This body swings a welding robot's torch in the forearm's fork and holds the greased gears turning it. Datum: wrist centre; x to the torch, y left along the swing axis. Fork faces: y ±60; clear radius 115. Right: the reducer's Ø90 output seats at y −41, twelve M3 on 84, with a 15 × 5 bearing behind it. Left, at y 59: a bearing stub, pilot 40, four M4 at x ±15, z ±20; bevel gears behind need Ø40 down to y 28.5. A gear shaft along x at y 45 has 22 × 7 bearings from x 21 and 52. Front: Ø80 gear, x 61–75; Ø86 bearing, x 75–83, under a Ø100 ring with eight M3 on 92; seal 63 × 5 from x 54; cap at x 88, four M4 on 98 square. The torch cable passes along x, through a 50 mm bore in the parts before and behind. Peaks: 39 N m swinging, 24 turning. 1,000 yearly.

Two cheeks and a front block, in one piece, keep all the bores true to each other and leave the middle free for the cable. Every gram here loads the whole arm, so it is A356 aluminium, cast in a package of sand cores and machined from six sides.

The cheeks' inner faces lie at y −31 and 26, so the cable has 57 mm between them. Outside, the body is 118 wide and clears each fork arm by 1 mm. The right cheek keeps 10 mm of metal behind the reducer's seat. Its twelve screws share 39 N m / 42 mm = 930 N, a light load.

The left cheek is 33 mm thick because it houses the gear shaft and the bevel pair; only 2.5 mm parts the bevels from the cable. The block's bores step down from the front, so gear, bearing and ring go in from one side. Threaded ports let grease into the closed gear rooms.

CAD program (FreeCAD, mm):

```python
"""Wrist body."""

import math
import FreeCAD as App
import Part
from FreeCAD import Vector

SEAT_PRESS = 0.01
PITCH = {3: 0.5, 4: 0.7, 5: 0.8, 6: 1, 8: 1.25, 10: 1.5, 12: 1.5, 25: 1.5}
B696 = (6, 15, 5)
B608 = (8, 22, 7)
RA7008 = (70, 86, 8)
FLANGE_SEAL = (75, 100, 7)
SPINDLE_SEAL = (55, 63, 5)
TORCH_BORE = 50
WRIST_HALF, BLOCK_X, CAP_X, CAP_SPAN = 59, (52, 88), 97, 98
CLAMP_CIRCLE = 92
BLOCK_OUTLINE = [(55, 55, 7), (0, 62, 120), (-55, 55, 7), (-59, 0, 200), (-55, -55, 7), (0, -62, 120), (55, -55, 7), (59, 0, 200)]
RIGHT_CHEEK, RIGHT_CHEEK_Y = [(-51, -51, 50), (-51, 51, 50), (62, 51, 4), (62, -51, 4)], -31
LEFT_CHEEK_END, LEFT_CHEEK_HALF, LEFT_CHEEK_Y = -48, 46, 26
LEFT_CHEEK = [(LEFT_CHEEK_END, -LEFT_CHEEK_HALF, 5), (LEFT_CHEEK_END, LEFT_CHEEK_HALF, 5), (62, LEFT_CHEEK_HALF, 4), (62, -LEFT_CHEEK_HALF, 4)]
CHEEK_PLUGS, BLOCK_PLUG, BLOCK_PLUG_Z = [(-36, 45), (37, 45)], (69, -34), 60
WAVE_D = 90
WAVE_Y = 41
WAVE_OUT_CIRCLE = 84
BEND_BEARINGS_Y = (36, 68.5)
SMALL_SEAT, SMALL_SHOULDER = B696[1] - SEAT_PRESS, 12.5
BEND_INLET = (4, -37)
BEND_INLET_Z = -19
SMALL_PLUG = (5, 6)
SPUR_MODULE = 1
SPUR_TEETH = (12, 78)
SPUR_X = (65, 75)
SPUR_ROOM_X = 59
PINION_Y = SPUR_MODULE * sum(SPUR_TEETH) / 2
PINION_BEARINGS_X = (21, 52)
PINION_SEAT = B608[1] - SEAT_PRESS
BEARING_SHOULDER = 19
BEVEL_ROOM_D, BEVEL_ROOM_Y, CHEEK_BORE = 40, 28.5, 24
TRUNNION_SCREWS = [(x, z) for x in (-15, 15) for z in (-20, 20)]
CLAMP_GAP = 0.3  # stays open under the 100 mm ring, so that its screws clamp the bearing's outer ring
ALONG = {"X": Vector(1, 0, 0), "Y": Vector(0, 1, 0), "Z": Vector(0, 0, 1)}
CENTRE = [(0, 0)]


def place(axis, u, v, at):
    """The point (u, v) of the plane across "X", "Y" or "Z" at that place."""
    return {"X": Vector(at, u, v), "Y": Vector(u, at, v), "Z": Vector(u, v, at)}[axis]


def circle_of(d, count):
    angles = [math.radians((180 + 360 * k) / count) for k in range(count)]
    return [(d / 2 * math.cos(a), d / 2 * math.sin(a)) for a in angles]


def corners_of(w, h):
    return [(i * w / 2, j * h / 2) for i, j in ((-1, -1), (1, -1), (1, 1), (-1, 1))]


def span(u0, u1, v0, v1, r):
    return [(u0, v0, r), (u1, v0, r), (u1, v1, r), (u0, v1, r)]


def outline(axis, at, corners, inset=0):
    """The wire of a convex polygon with rounded corners, set in all round by inset."""
    points = [Vector(u, v, 0) for u, v, r in corners]
    turns = []
    for k, point in enumerate(points):
        back = (points[k - 1] - point).normalize()
        on = (points[(k + 1) % len(points)] - point).normalize()
        half, middle = back.getAngle(on) / 2, (back + on).normalize()
        r = max(corners[k][2] - inset, 1)
        point = point + middle * (inset / math.sin(half))
        turn = (point + back * (r / math.tan(half)), point + middle * (r / math.sin(half) - r), point + on * (r / math.tan(half)))
        turns.append([place(axis, p.x, p.y, at) for p in turn])
    edges = []
    for turn, following in zip(turns, turns[1:] + turns[:1]):
        edges.append(Part.Arc(*turn).toShape())
        edges.append(Part.LineSegment(turn[2], following[0]).toShape())
    return Part.Wire(edges)


def pad(axis, sketch, start, end, draft=0, edge=0):
    """Extrudes an outline from start to end. It narrows by draft, and its far edge is rounded."""
    if draft:
        inset = abs(end - start) * math.tan(math.radians(draft))
        feature = Part.makeLoft([outline(axis, start, sketch), outline(axis, end, sketch, inset)], True, True)
    else:
        feature = Part.Face(outline(axis, start, sketch)).extrude(ALONG[axis] * (end - start))
    if edge:
        far = [e for e in feature.Edges if abs(e.CenterOfMass.dot(ALONG[axis]) - end) < 0.001]
        feature = feature.makeFillet(edge, far)
    return feature


def holes(axis, points, d, start, end):
    way = ALONG[axis] * math.copysign(1, end - start)
    return [Part.makeCylinder(d / 2, abs(end - start), place(axis, u, v, start), way) for u, v in points]


def tapped(axis, points, size, mouth, depth):
    """Blind threads, each with its tap drill two pitches deeper. A negative depth runs against the axis."""
    drill = round(size - PITCH[size] + 0.01, 1)
    tip = depth + math.copysign(2 * PITCH[size], depth)
    return holes(axis, points, size, mouth, mouth + depth) + holes(axis, points, drill, mouth, mouth + tip)


def seat(axis, d, mouth, floor, at=(0, 0), lead=0.5):
    """A bore for a pilot, bearing or seal, with its lead-in chamfer."""
    u, v = at
    profile = [(0, mouth), (d / 2 + lead, mouth), (d / 2, mouth + math.copysign(lead, floor - mouth)), (d / 2, floor), (0, floor), (0, mouth)]
    section = Part.Face(Part.makePolygon([place(axis, u + r, v, h) for r, h in profile]))
    return [section.revolve(place(axis, u, v, 0), ALONG[axis], 360)]


CLAMP_X = (SPUR_X[1] + RA7008[2], CAP_X - FLANGE_SEAL[2])


def wrist_casting():
    block = pad("X", BLOCK_OUTLINE, BLOCK_X[1], BLOCK_X[0], edge=3)
    right_cheek = pad("Y", RIGHT_CHEEK, -WRIST_HALF, RIGHT_CHEEK_Y, edge=3)
    left_cheek = pad("Y", LEFT_CHEEK, WRIST_HALF, LEFT_CHEEK_Y, edge=2)
    top = pad("Z", span(BLOCK_X[0] + 4, BLOCK_X[1] - 1, -24, 24, 4), 50, 66, 3, 2)
    height = BLOCK_PLUG_Z - 50
    boss = Part.makeCone(8, 8 - height * math.tan(math.radians(5)), height, Vector(*BLOCK_PLUG, 50))
    casting = block
    for feature in (right_cheek, left_cheek, top, boss):
        casting = casting.fuse(feature).removeSplitter()
    return casting


pinion = (PINION_Y, 0)
body = wrist_casting()
for tools in (
    seat("X", FLANGE_SEAL[1], BLOCK_X[1], CLAMP_X[0] - CLAMP_GAP),
    seat("X", RA7008[1], CLAMP_X[0] - CLAMP_GAP, SPUR_X[1]),
    tapped("X", circle_of(CLAMP_CIRCLE, 8), 3, CLAMP_X[0] - CLAMP_GAP, -9),
    holes("X", CENTRE, 81, SPUR_X[1], SPUR_ROOM_X),
    seat("X", SPINDLE_SEAL[1], SPUR_ROOM_X, BLOCK_X[0] + 2),
    holes("X", CENTRE, TORCH_BORE + 1, BLOCK_X[0], SPUR_X[0]),
    holes("X", [pinion], B608[1] + 0.5, BLOCK_X[1], SPUR_ROOM_X),
    holes("X", [pinion], PINION_SEAT, BLOCK_X[1], PINION_BEARINGS_X[1]),
    holes("X", [pinion], BEARING_SHOULDER, *PINION_BEARINGS_X),
    holes("X", [pinion], PINION_SEAT, 0, PINION_BEARINGS_X[0] + B608[2]),
    seat("X", CHEEK_BORE, LEFT_CHEEK_END, PINION_BEARINGS_X[0] - 0.5, pinion),
    tapped("X", corners_of(CAP_SPAN, CAP_SPAN), 4, BLOCK_X[1], -9),
    seat("Y", WAVE_D, -WRIST_HALF, -WAVE_Y),
    tapped("Y", circle_of(WAVE_OUT_CIRCLE, 12), 3, -WAVE_Y, 7),
    seat("Y", SMALL_SEAT, -WAVE_Y, -BEND_BEARINGS_Y[0]),
    holes("Y", CENTRE, SMALL_SHOULDER, -WAVE_Y, 0.7 - BEND_BEARINGS_Y[0]),
    tapped("Z", [BEND_INLET], SMALL_PLUG[0], RIGHT_CHEEK[0][1], 8),
    holes("Z", [BEND_INLET], 4.2, RIGHT_CHEEK[0][1], BEND_INLET_Z + 3),
    holes("Y", [(BEND_INLET[0], BEND_INLET_Z)], 3.4, -WAVE_Y, BEND_INLET[1]),
    seat("Y", BEVEL_ROOM_D, WRIST_HALF, BEVEL_ROOM_Y),
    tapped("Y", TRUNNION_SCREWS, 4, WRIST_HALF, -11.5),
    holes("Z", CHEEK_PLUGS, 8, LEFT_CHEEK_HALF, LEFT_CHEEK_HALF - 11),
    holes("Z", CHEEK_PLUGS, 6.8, LEFT_CHEEK_HALF, 0),
    holes("Z", [BLOCK_PLUG], 8, BLOCK_PLUG_Z, BLOCK_PLUG_Z - 11),
    holes("Z", [BLOCK_PLUG], 6.8, BLOCK_PLUG_Z, 0),
):
    body = body.cut(tools)

result = body.removeSplitter()
Part.show(result)
```
